- Lower, moving contact of a 12 kV vacuum interrupter: it carries 630 A, breaks 20 kA and closes on 50 kA peak; its life is 10,000 operations. Its face points up.
- Fixed contact above: a disc 44 mm across with a recess 16 across in its middle. Four slots 3 wide go through it. Each passes 14 off the axis and runs straight out to the rim, clockwise as seen from above. The two contacts together must drive the arc round their rims.
- Stem below: 25 across, with a spigot 12 across and 3 high; brazed in a vacuum furnace.
- Motion: 11 up to the fixed contact, then pressed on with 2,000 N.
- The open gap must hold a 75 kV impulse.
- At assembly it passes through an opening of 54.
- Yearly need: 3,600.

An arc of 20 kA that stands still would melt a pit, so the disc has to keep it moving. Four slots 3 wide lead the current slantwise to the rim. They lie exactly under those of the fixed disc, so the current runs out one way round and back the other, and its field pushes the arc along the rim. Seen on their own faces, the two discs are therefore of opposite hand.

A recess 26 across and 1 deep keeps the discs from touching in the middle. The slots end 12.8 from the axis, so the stem's end, 12.5 in radius, lies on unbroken metal. With a recess of only 16, like the fixed disc's, the discs would still touch from 8 to 12.8 off the axis, where no slot reaches. There the current comes straight up from the stem, and nothing would drive an arc drawn on that ring. At 26 across they touch only from 13 outward, where the slots run; the fixed disc can stay as it is.

The disc is 44 across and 8 thick. Under the recess, 4 remain above the stem's socket. Across 11 the impulse means 75 / 11 = 6.8 kV/mm on average, and more at an edge, so the face's rim is rounded by 2.5.

Copper-chromium resists welding and burning. It is pressed and sintered, then turned and slotted.

The part in build123d (millimetres):

```python
"""Moving disc, drawn face down: its face lies on z = 0, the stem's side on z = 8. Turned over about X, it stands as fitted."""

from math import atan2, cos, degrees, dist, radians, sin, tan
from build123d import *

CUT = Mode.SUBTRACT


def polar(centre, radius, angle):
    return (centre[0] + radius * cos(radians(angle)), centre[1] + radius * sin(radians(angle)))


def heading(a, b):
    return degrees(atan2(b[1] - a[1], b[0] - a[0]))


O = (0, 0)
DISC_D = 44
DISC_T = 8
DISC_SPIGOT, DISC_RECESS, DISC_SLOTS, DISC_SLOT_AT, DISC_SLOT_W = (12, 3), (26, 1), 4, 14, 3  # diameter and depth; the recess reaches past the slots' inner ends
WAYS = {"X": (1, 0, 0), "Y": (0, 1, 0), "Z": (0, 0, 1)}


def across(axis, at):
    return {"X": Plane.YZ.offset(at), "Y": Plane.XZ.offset(-at), "Z": Plane.XY.offset(at)}[axis]


def outline(points):
    """A polygon; a third number rounds that corner."""
    if sum(a[0] * b[1] - b[0] * a[1] for a, b in zip(points, [*points[1:], points[0]])) < 0:
        points = points[::-1]
    corners = []
    for before, p, after in zip([points[-1], *points], points, [*points[1:], points[0]]):
        back, on, r = heading(p, before), heading(p, after), p[2] if len(p) > 2 else 0
        half = ((on - back + 180) % 360 - 180) / 2
        leg, crown = r / tan(radians(abs(half))), r / sin(radians(abs(half))) - r
        corners.append((polar(p, leg, back), polar(p, crown, back + half), polar(p, leg, on)))
    arcs = [Edge.make_three_point_arc(*corner) for corner in corners if dist(corner[0], corner[2]) > 1e-6]
    lines = [Edge.make_line(a[2], b[0]) for a, b in zip(corners, [*corners[1:], corners[0]]) if dist(a[2], b[0]) > 1e-6]
    with BuildSketch() as sketch:
        make_face(arcs + lines)
    return sketch.sketch


def rounds(axis, places, d, start, end, mode=Mode.ADD):
    with BuildSketch(across(axis, start)) as sketch:
        with Locations(*places):
            Circle(d / 2)
    extrude(sketch.sketch, end - start, dir=WAYS[axis], mode=mode)


def holes(axis, places, d, start=-700, end=700):
    rounds(axis, places, d, start, end, CUT)


def turned(axis, section, mode=Mode.ADD, at=(0, 0, 0)):
    """A section of (radius, length) revolved about an axis."""
    radial, normal = {"X": ((0, 1, 0), (0, 0, -1)), "Y": ((1, 0, 0), (0, 0, 1)), "Z": ((1, 0, 0), (0, -1, 0))}[axis]
    sketch = outline(section) if isinstance(section, list) else section
    revolve(Plane(at, radial, normal) * sketch, Axis(at, WAYS[axis]), mode=mode)


hand = -1

with BuildPart() as part:
    turned("Z", [O, (DISC_D / 2, 0, 2.5), (DISC_D / 2, DISC_T, 1.5), (0, DISC_T)])
    holes("Z", [O], DISC_RECESS[0], 0, DISC_RECESS[1])
    holes("Z", [O], DISC_SPIGOT[0], DISC_T - DISC_SPIGOT[1], DISC_T)
    with BuildSketch():
        with PolarLocations(0, DISC_SLOTS):
            with Locations((DISC_D / 4 + DISC_SLOT_W, DISC_SLOT_AT)):
                SlotCenterToCenter(DISC_D / 2, DISC_SLOT_W)
    extrude(amount=DISC_T, mode=CUT)
    if hand < 0:
        mirror(about=Plane.XZ, mode=Mode.REPLACE)

result = part.part
```
